The mudguard keeps spray from a wheelchair's right front wheel off the rider and rides on the wheel's own suspension arm. Its datum is the axle's centre on the arm's outer face, x forward and z up: M5 threads are at (-32, 36) and (8, 34), a screw head 14 mm wide and 4.4 mm high stands at (-58, 34), the axle has a 21 mm collar, and the arm's top edge is at z 45. A shock absorber runs back from that screw head toward (-180, 4), and its spring seats, 42 mm across, stand 8 mm outboard of the face. The wheel has a radius of 127 mm and lies 29 to 89 mm outboard of the face, while a fixed crossmember behind comes up to 17 mm below the axle from x -119 rearward; the arm swings up by 8 degrees about (-131, -30). Expect rain, grit, sun and shoe knocks; 1,500 a year.

Since guard and wheel move together, the gap between them need not allow for suspension travel. I keep about 11 mm over the tread.

The guard is one ASA moulding with a 2.5 mm wall. A flat seat lies on the arm under two M5 screws. From there the wall steps outward behind the wheel, about 3 mm clear of the shock absorber's spring seat, and turns over the tread, and this bowl shape stiffens it without ribs. It covers about 130 degrees, from level with the axle at the rear to the upper front. The rear edge ends just above axle height, so it stays clear of the crossmember.

A notch leaves about 11 mm above the axle's collar, and a 16 mm opening clears the other screw head. The mould opens along the axle, with the trimmed edges drafted that way. Two low round heads stand on the seat's inner face, above the arm's top edge so that the seat still lies flat, and one takes the sprue.

The part in CadQuery (millimetres):

```python
"""Front mudguard right. x forward and y up from the axle, z outboard along it; the arm's outer face is at z = 205."""

import math
import cadquery as cq

WHEEL_R = 127
FRONT_AXLE = (646, WHEEL_R)
SHOCK_EYE = (588, 161)
WALL = 2.5  # mouldings
Z = cq.Vector(0, 0, 1)


def corners(points, inset=0):
    """For each corner (x, y, radius) of an outline drawn inward by inset: where its round starts, its middle and its end."""
    ps = [cq.Vector(p[0], p[1]) for p in points]
    hand = math.copysign(1, sum(a.cross(b).z for a, b in zip(ps, ps[1:] + ps[:1])))
    out = []
    for k, p in enumerate(ps):
        u, v = (p - ps[k - 1]).normalized(), (ps[(k + 1) % len(ps)] - p).normalized()
        turn = math.atan2(u.cross(v).z, u.dot(v))
        r = points[k][2] if len(points[k]) > 2 else 0
        p = p + Z.cross(u + v) * (hand * inset / (1 + u.dot(v)))
        if r:
            r = max(r - inset * hand * math.copysign(1, turn), 0.5)
            cut = r * math.tan(abs(turn) / 2)
            middle = p + (v - u).normalized() * (cut * math.tan(abs(turn) / 4))
            out.append((p - u * cut, middle, p + v * cut))
        else:
            out.append((p, None, p))
    return out


def outline(workplane, points, inset=0):
    """A closed wire of straight lines and rounded corners, from a sharp first corner."""
    rounds = corners(points, inset)
    start = rounds[0][0]
    w = workplane.moveTo(start.x, start.y)
    for a, middle, b in rounds[1:]:
        w = w.lineTo(a.x, a.y)
        if middle is not None:
            w = w.threePointArc((middle.x, middle.y), (b.x, b.y))
    return w.close()


def strip(line, t, r):
    """The section of sheet t thick, bent along a centre line with inside radius r."""
    ps = [cq.Vector(*p) for p in line]
    ways = [(b - a).normalized() for a, b in zip(ps, ps[1:])]
    faces = []
    for hand in (1, -1):
        points = []
        for k, p in enumerate(ps):
            u, v = ways[max(k - 1, 0)], ways[min(k, len(ways) - 1)]
            q, turn = p + Z.cross(u + v) * (hand * t / 2 / (1 + u.dot(v))), u.cross(v).z * hand
            points.append((q.x, q.y, 0 if abs(turn) < 1e-9 else r if turn > 0 else r + t))
        faces.append(points)
    return faces[0] + faces[1][::-1]


def tapered(points, levels):
    """An outline lofted through levels (height, how far drawn in): walls with draft."""
    wires = [outline(cq.Workplane("XY", origin=(0, 0, h)), points, i).val() for h, i in levels]
    return cq.Workplane(obj=cq.Solid.makeLoft(wires, True))


CLEAR = {3: 3.4, 4: 4.5, 5: 5.5, 6: 6.6, 8: 9, 10: 11}
FRONT_GUARD = [(0, 206.25), (70, 206.25), (78, 217), (120, 220), (139, 240), (141, 290)]
FRONT_GUARD_TRIM = [(-170, 2), (-170, 170), (112, 170), (112, 126), (88, 90, 20), (78, 6, 10), (30, -6, 10), (22, 22, 8), (-22, 22, 8), (-30, -6, 10), (-90, 2, 20)]
FRONT_GUARD_SCREWS, FRONT_GUARD_HEADS, GUARD_HEAD_HIGH = [(-32, 36), (8, 34)], [(-36, 52), (8, 56)], 1.2


def guard(line, trim):
    """The wall of a mudguard along line (r, z)."""
    top = line[-1][1]
    wall = outline(cq.Workplane("XZ"), strip(line, WALL, 6)).revolve(360, (0, 0), (0, 1))
    return wall.intersect(tapered(trim, [(line[0][1] - 2, 0), (top + 2, 2.5)]))


def make_front_mudguard_right():
    screws = cq.Workplane("XY", origin=(0, 0, 200)).pushPoints(FRONT_GUARD_SCREWS).circle(CLEAR[5] / 2).extrude(10)
    body = guard(FRONT_GUARD, FRONT_GUARD_TRIM).cut(screws)
    for x, y in FRONT_GUARD_HEADS:
        head = cq.Solid.makeCone(4, 3, GUARD_HEAD_HIGH, cq.Vector(x, y, FRONT_GUARD[0][1] - WALL / 2), cq.Vector(0, 0, -1))
        body = body.union(cq.Workplane(obj=head))
    bolt_head = cq.Solid.makeCone(7.8, 8.2, 16, cq.Vector(SHOCK_EYE[0] - FRONT_AXLE[0], SHOCK_EYE[1] - FRONT_AXLE[1], 204), Z)
    return body.cut(cq.Workplane(obj=bolt_head))  # the shock's bolt head


result = make_front_mudguard_right()
```
